Under a drone's rear rotors hang lances that hold a spray valve and a small disc motor. Each lance is closed by two half shells that meet at y = 0. Yours is the half on the +y side, the one that takes the screws' heads.

Origin: the lance's axis at the hood's top face, z up.

- Hood: a collar 43.9 mm outside and 12 high, with a slot 6.6 wide along y. A 2.9 mm screw comes up through the hood at y = 20.6; another enters the collar sideways, 60° from x at z = 7.5.
- Motor: 34 mm across, up to z = 46.
- Valve: x from -14 to 16, 33.8 mm wide, z from 89 to 147. Its 12 mm outlet leaves toward +x at z = 137.
- Rubber neck: a groove of 25.2 mm diameter, z from 203 to 205.
- Other half: threaded bosses at x, z = (-20, 161) and (21, 82).

It strikes crops, and is soaked in pesticide. 40,000 a year.

Splitting the lance along its axis lets valve, motor and leads be laid in rather than threaded through. Each half then moulds without side cores.

I choose PA6-GF30 with 2 mm walls: tough enough for knocks against stalks, and stiff enough to hold the neck. The shell follows its contents, a 48 mm cup round the motor and a body up to 65 mm wide and 19 mm deep round the valve. It narrows to the neck at the top.

There a 2 mm lip with an opening of 24.4 mm sits in the neck's 25.2 mm groove. It squeezes the rubber by 0.4 mm all round, to hold the neck.

Two wells lead the screws' heads down to 3 mm from the joint, so short screws reach the other half. A 6 mm wide key inside the cup enters the hood's slot and holds the thread for the screw from below; the side screw passes through the cup's wall. The holes for these two screws are drilled, as neither follows the mould's opening.

The part in build123d (millimetres):

```python
"""Lance cover. The half on the +y side; screwed: it takes the heads, else the threads.
The origin here is on the lance's axis, 293 above the hood's top face: add 293 to a z for the brief's."""

import functools
import math
from build123d import *

LANCE_WALL = 2
LANCE_LIP_D = 24.4
LANCE_ROWS = [(-88, -17.5, 17.5, 17), (-102, -21, 21, 18.5), (-125, -28, 27, 19), (-150, -33, 30, 19), (-185, -34, 31, 19), (-215, -32, 33, 19),
              (-236, -22, 20, 17)]
CUP_D = 48
CUP_TOP = -222
HOOD_Z = -293
HOOD_SCREW_Y = 20.6
LANCE_SCREWS, CUP_SCREW = [(-20, -132), (21, -211)], (60, 7.5)  # the cup's: round from x, and above the hood
VALVE_OUT_Z = -156
CUT = Mode.SUBTRACT
X, Y, Z, ORIGIN = Vector(1, 0, 0), Vector(0, 1, 0), Vector(0, 0, 1), Vector(0, 0, 0)


def sin(degrees):
    return math.sin(math.radians(degrees))


def cos(degrees):
    return math.cos(math.radians(degrees))


def tan(degrees):
    return math.tan(math.radians(degrees))


def spun(x, y, degrees):
    return x * cos(degrees) - y * sin(degrees), x * sin(degrees) + y * cos(degrees)


def level(z, x=0, y=0):
    return Plane((x, y, z), x_dir=X, z_dir=Z)


def outline(plane, corners):
    """A sketch through corners (x, y) or (x, y, radius)."""
    runs = []
    for before, corner, after in zip(corners[-1:] + corners[:-1], corners, corners[1:] + corners[:1]):
        here = Vector(corner[:2])
        if len(corner) < 3 or not corner[2]:
            runs.append([here])
            continue
        back, on = (Vector(before[:2]) - here).normalized(), (Vector(after[:2]) - here).normalized()
        half = back.get_angle(on) / 2
        reach = corner[2] / tan(half)
        runs.append([here + back * reach, here + (back + on).normalized() * (corner[2] / sin(half) - corner[2]), here + on * reach])
    edges = []
    for run, following in zip(runs, runs[1:] + runs[:1]):
        if len(run) == 3:
            edges.append(Edge.make_three_point_arc(*run))
        if (following[0] - run[-1]).length > 1e-6:
            edges.append(Edge.make_line(run[-1], following[0]))
    return plane * Face(Wire(edges))


def inset(corners, by):
    """The same corners with every side moved inward."""
    turn = math.copysign(1, sum(a[0] * b[1] - a[1] * b[0] for a, b in zip(corners, corners[1:] + corners[:1])))
    moved = []
    for before, corner, after in zip(corners[-1:] + corners[:-1], corners, corners[1:] + corners[:1]):
        here = Vector(corner[:2])
        a, b = (here - Vector(before[:2])).normalized(), (Vector(after[:2]) - here).normalized()
        here += Z.cross(a + b) * (turn * by / (1 + a.dot(b)))
        radius = max(corner[2] - math.copysign(1, turn * a.cross(b).Z) * by, 0.2) if len(corner) > 2 and corner[2] else 0
        moved.append((here.X, here.Y, radius))
    return moved


def box(x0, x1, y0, y1, r=0):
    return [(x0, y0, r), (x1, y0, r), (x1, y1, r), (x0, y1, r)]


def lofted(sketches, ruled=True):
    return Solid.make_loft([sketch.outer_wire() for sketch in sketches], ruled)


def prism(plane, corners, height, draft=0, both=False, along=None):
    """An extrusion that narrows by its draft; both: to each side of the plane; along: at a slant."""
    step = plane.z_dir * height if along is None else along * (height / along.dot(plane.z_dir))
    if not draft:
        return Solid.extrude(outline(plane, corners).moved(Pos(-step if both else ORIGIN)), step * (2 if both else 1))
    end = outline(plane, inset(corners, step.length * tan(draft)))
    return lofted([end.moved(Pos(-step))] * both + [outline(plane, corners), end.moved(Pos(step))])


def rod(start, direction, d, length, draft=0):
    plane = Plane(Vector(start), z_dir=direction)
    return Solid.make_cone(d / 2, d / 2 - length * tan(draft), length, plane) if draft else Solid.make_cylinder(d / 2, length, plane)


def turned(profile, start=ORIGIN, direction=Z):
    """A body of revolution from its (radius, height) corners."""
    return Plane(Vector(start), z_dir=direction) * Solid.revolve(outline(Plane.XZ, profile), 360, Axis.Z)


def hole(at, along, d, depth, **more):
    """A drilled hole; more: tap and tap_depth, or ream."""
    return dict(at=tuple(Vector(at)), along=tuple(Vector(along).normalized()), d=d, depth=depth, **more)


def drill(holes):
    """Cuts the holes, each with its drill's point, into the piece being built."""
    for h in holes:
        r, depth = h.get("ream", h["d"]) / 2, h["depth"]
        mouth = [(h["tap"] / 2, -1), (h["tap"] / 2, h["tap_depth"]), (r, h["tap_depth"])] if "tap" in h else [(r, -1)]
        add(turned([(0, -1), *mouth, (r, depth), (0, depth + r / tan(59))], h["at"], h["along"]), mode=CUT)


@functools.cache
def lance_body(wall=0):
    rows = [(z + (wall if z == LANCE_ROWS[-1][0] else -wall if z == LANCE_ROWS[0][0] else 0), *rest) for z, *rest in LANCE_ROWS]
    grip = lofted([outline(level(z), box(x0 + wall, x1 - wall, wall - half, half - wall, half - wall - 0.5)) for z, x0, x1, half in rows],
                  ruled=False)
    r = CUP_D / 2 - wall
    return (grip + turned([(0, HOOD_Z - wall), (r, HOOD_Z - wall), (r, CUP_TOP - 0.5 * wall, 5 - wall), (12, CUP_TOP + 10 - 1.3 * wall),
                           (0, CUP_TOP + 10 - 1.3 * wall)]).rotate(Axis.Z, -90)).solid()


def cup_screw(side, r=CUP_D / 2):
    """A place on the screw that ties a shell's cup to the hood's collar, and the way in."""
    out = Vector(spun(1, 0, side * CUP_SCREW[0]))
    return out * r + Z * (HOOD_Z + CUP_SCREW[1]), -out


LANCE_HOLES = [hole((0, HOOD_SCREW_Y, HOOD_Z), Z, 2.3, 12), hole(*cup_screw(1), 3.2, 3)]
screwed = True
raw = False

with BuildPart() as shell:
    add(lance_body())
    add(lance_body(LANCE_WALL), mode=CUT)
    split(bisect_by=Plane.XZ, keep=Keep.BOTTOM)
    for x, z in LANCE_SCREWS:
        add(rod((x, 0, z), Y, 9.4 if screwed else 6.4, 25, -1) & lance_body(1))
        add(turned([(0, 0), (1.6, 0), (1.6, 3), (3, 3), (3.4, 25), (0, 25)], (x, 0, z), Y) if screwed else rod((x, 0, z), Y, 2.3, 12,
                0.3), mode=CUT)
    add(rod((0, 0, -92), Z, LANCE_LIP_D, 6), mode=CUT)
    add(rod((20, 0, VALVE_OUT_Z), X, 12.1, 20), mode=CUT)
    add(prism(Plane.XZ.offset(1 - CUP_D / 2), box(-3, 3, HOOD_Z, HOOD_Z + 11), 5.6, 0.6))
    if not raw:
        drill(LANCE_HOLES)

result = shell.part
```
